An alarm display has to face the operator from the side of a steel mast post, and this part holds it there. The display's body is 130 × 80 mm and reaches 20 mm behind its front flange, which measures 150 × 104 mm. Four M3 screws hold it, on a pattern of 138 × 92 mm. Its centre is to sit 85 mm out from the post's flat side, which is 70 mm deep. The display weighs 0.3 kg, and its 6 mm cable arrives from behind. A separate plate, 23 × 121 mm and 2 mm thick, is welded into the end away from the post and closes it. It hangs in warm, dusty foundry air. Forty are wanted each year.

The load is trivial, so the display's outline sets the sizes. The case is one piece of 2 mm S235, laser-cut and bent into a shallow channel 170 mm wide, 125 mm high and 25 mm deep. Half of the 170 mm puts the display's centre 85 mm out while the open end butts against the post, where it is welded.

The top and bottom flanges stiffen the face and reach 5 mm past the display's body. The back stays open for the cable. The face has a 131 × 81 mm window. One of 130 × 80 mm, the size of the display's body itself, would leave no play, and paint would make it smaller still. The extra millimetre gives 0.5 mm a side before paint, and the window stays well under the display's flange. M3 threads would hold poorly in 2 mm sheet, so the four holes are 4.2 mm and take clinch nuts.

CAD program (FreeCAD, mm):

```python
"""Panel case. The origin is on the front of the face, at the window's middle. x points to the open back, z up, and the post's side lies at y = 85."""

import FreeCAD as App
import Part
from FreeCAD import Vector

PX = Vector(1, 0, 0)
CLINCH = {3: (4.2, 6.3, 1.5), 4: (5.4, 7.9, 2), 5: (6.4, 8.7, 2)}  # self-clinching nuts: hole, body, height
BEND_RADIUS = {1.5: 2, 2: 2.5, 3: 4, 4: 5}  # inside, by thickness
SHEET = 2
PANEL = (25, 170, 125)
PANEL_WINDOW = (131, 81)  # the display's body is 130 x 80; 0.5 a side lets it in after painting
PANEL_SCREWS = (138, 92)


def both(size):
    return (-size / 2, size / 2)


def grid(a, b):
    return [(u, v) for u in both(a) for v in both(b)]


def holes(points, way, d, depth):
    return [Part.makeCylinder(d / 2, depth, Vector(*point), way) for point in points]


def fillet_at(shape, x, radius):
    """Rounds the edges whose middles lie at x, on the plane y = 0."""
    edges = [e for e in shape.Edges if abs(e.CenterOfMass.x - x) < 1e-3 and abs(e.CenterOfMass.y) < 1e-3]
    return shape.makeFillet(radius, edges)


def folded(depth, w, h, t):
    """A sheet bent to a channel that is open towards x. The sizes are outside, and the metal lies within them."""
    radius = BEND_RADIUS[t]
    path = [(depth, h / 2), (0, h / 2), (0, -h / 2), (depth, -h / 2)]
    other = [(depth, h / 2 - t), (t, h / 2 - t), (t, -h / 2 + t), (depth, -h / 2 + t)]
    points = [Vector(x, -w / 2, z) for x, z in path + other[::-1]]
    section = Part.Face(Part.makePolygon(points + points[:1]))
    shape = section.extrude(Vector(0, w, 0))
    shape = fillet_at(shape, t, radius)
    return fillet_at(shape, 0, radius + t)


def rounded(u, v, radius, depth):
    """A block on the YZ plane between the limits u and v, with round corners."""
    block = Part.makeBox(depth, u[1] - u[0], v[1] - v[0], Vector(0, u[0], v[0]))
    corners = [e for e in block.Edges if abs(e.CenterOfMass.x - depth / 2) < 1e-3]
    return block.makeFillet(radius, corners)


depth, w, h = PANEL
piece = folded(depth, w, h, SHEET)
piece = piece.cut(rounded(both(PANEL_WINDOW[0]), both(PANEL_WINDOW[1]), 2, SHEET))
piece = piece.cut(holes([(0, y, z) for y, z in grid(*PANEL_SCREWS)], PX, CLINCH[3][0], SHEET))

result = piece.removeSplitter()
Part.show(result)
```
